- Spreads a bolt head's force on a plastic bumper at the end of a tube.
- The bumper has a round recess, 58 mm across and 5 mm deep, with a 13 mm hole at its centre.
- Bolt: M12 with a hexagon head, 18 mm across flats, tightened to about 5 kN.
- The bumper is acetal, which creeps under high pressure.
- Open to salt spray and knocks.
- Make 24 a year.

On the bare bumper the head would press on a ring of about 122 mm² within its 18 mm flats, at 41 MPa, and acetal would creep until the bolt came loose. A disc 56 mm across offers 2,330 mm², or about 2 MPa if the pressure were even. It will be higher near the bolt, because the disc bends a little.

It is stainless 316, 3 mm thick, cut by laser, then tumbled and passivated. The diameter leaves 1 mm all round in the recess, and the face stays 2 mm below the rim. The 13 mm hole matches the bumper's. The bolt's head still stands proud of the bumper, since the recess is too shallow to hide both.

The model, in CadQuery:

```python
"""Bumper disc."""

import cadquery as cq

DISC_D = 56
DISC_T = 3

openings = [(0, 0, 13)]

result = cq.Workplane("XY").circle(DISC_D / 2).extrude(DISC_T)
for x, y, d in openings:
    result = result.cut(cq.Workplane("XY").center(x, y).circle(d / 2).extrude(DISC_T))
```
